A long zoom camera looks out of a drone's belly pod through a glass window 42 mm in diameter and 3 mm thick. The window must be clamped on a rubber O-ring, 38 × 1.5 mm, so that rain stays out, and a scratched glass must be replaceable. The datum is the flat seat inside the pod's front end. The seat has a 37 mm opening and is a web 1.5 mm thick, with three 2.4 mm holes on a 47.5 mm circle. M2 × 6 screws come through it from behind, over 0.3 mm nylon sealing washers. Round the seat is a recess 71 mm wide, and the pod's rim stands 11 mm in front of it. The O-ring should be squeezed to 1.2 mm. One is needed for each aircraft, 100 a year.

The seal depends on one depth, so I let the metal set it instead of the fitter's hand. The ring is turned from 6061 with a pocket 42.2 mm wide and 4.2 mm deep: 3 mm of glass and 1.2 mm of squeezed O-ring. When the screws pull the ring down on the seat, the squeeze is right.

The screws come from behind, so the ring has three blind M2 threads and its front stays closed to rain. Their holes lie outside the O-ring, so the nylon washers must stop any water that creeps under the ring. With web and washer taken off, 4.2 mm of each screw is in thread. A 53 mm outside diameter leaves at least 1.6 mm of metal on each side of the threads. They are masked when the ring is anodised.

In front of the glass the bore is 38 mm, just wider than the opening behind, and then flares to 45 mm. The ring is 11 mm high and ends level with the pod's rim, which shields it from knocks.

The part in build123d (millimetres):

```python
"""Pod lens ring. Z points forward along the pod's axis; the seat lies at z = 27, the pod's rim at z = 38."""

import math
from build123d import *

Z = Vector(0, 0, 1)
TAP_DRILL = {2: 1.6, 2.5: 2.05, 3: 2.5, 4: 3.3}
BEZEL_L = 38
BEZEL_FLOOR = 27
APERTURE = 37
WINDOW = (42, 3)
RING_D = 53
RING_PCD = 47.5


def rod(at, along, d, length):
    return Solid.make_cylinder(d / 2, length, Plane(origin=at, z_dir=along))


def outline(points, radii, setback=False):
    """A closed wire through corners, each rounded by an arc of its radius, or blended over that length."""
    corners, edges = [], []
    for k, (point, r) in enumerate(zip(points, radii)):
        a, b = (points[k - 1] - point).normalized(), (points[(k + 1) % len(points)] - point).normalized()
        half = math.radians(a.get_angle(b)) / 2
        reach = r if setback else r / math.tan(half)
        corners.append((point + a * reach, point + (a + b).normalized() * (r / math.sin(half) - r), point + b * reach))
    for (start, middle, end), following, point, r in zip(corners, corners[1:] + corners[:1], points, radii):
        if r:
            edges.append(Edge.make_bezier(start, point, end) if setback else Edge.make_three_point_arc(start, middle, end))
        if (end - following[0]).length > 1e-6:
            edges.append(Edge.make_line(end, following[0]))
    return Wire(edges)


def flat(points):
    """A face in XY from corners (u, v) or (u, v, radius)."""
    area = sum(a[0] * b[1] - b[0] * a[1] for a, b in zip(points, points[1:] + points[:1]))
    points = points if area > 0 else points[::-1]
    return Face(outline([Vector(*p[:2]) for p in points], [p[2] if len(p) > 2 else 0 for p in points]))


def polar(r, angle, z=0):
    return Vector(r * math.cos(math.radians(angle)), r * math.sin(math.radians(angle)), z)


def circle_of(pcd, z=0, count=4, start=45):
    return [polar(pcd / 2, start + 360 * k / count, z) for k in range(count)]


def cut(*solids):
    add(list(solids), mode=Mode.SUBTRACT)


def tapped(at, into, d, deep, drilled):
    """A thread at its major diameter, and the tap drill's hole below it."""
    return [rod(at, into, d, deep), rod(at, into, TAP_DRILL[d], drilled)]


def lathed(outside, bore=None):
    with BuildPart() as piece:
        with BuildSketch(Plane.XZ):
            add(flat([*outside, *(bore[::-1] if bore else [(0, outside[-1][1]), (0, outside[0][1])])]))
        revolve(axis=Axis.Z)
    return piece.part


ORING_SQUEEZED = 1.2
WINDOW_Z = BEZEL_FLOOR + ORING_SQUEEZED
POD_RING = ([(RING_D / 2 - 1, BEZEL_L), (RING_D / 2, BEZEL_L - 1), (RING_D / 2, BEZEL_FLOOR)],
            [(RING_D / 2 - 4, BEZEL_L), (APERTURE / 2 + 0.5, WINDOW_Z + WINDOW[1] + 1.5), (APERTURE / 2 + 0.5, WINDOW_Z + WINDOW[1]), (WINDOW[0] / 2 + 0.1, WINDOW_Z + WINDOW[1]), (WINDOW[0] / 2 + 0.1, BEZEL_FLOOR)])
RING_SCREWS, RING_THREAD = circle_of(RING_PCD, count=3, start=90), (5, 7)

blank = lathed(*POD_RING)
with BuildPart() as ring:
    add(blank)
    cut(*(hole for p in RING_SCREWS for hole in tapped(p + Z * BEZEL_FLOOR, Z, 2, *RING_THREAD)))

result = ring.part
```
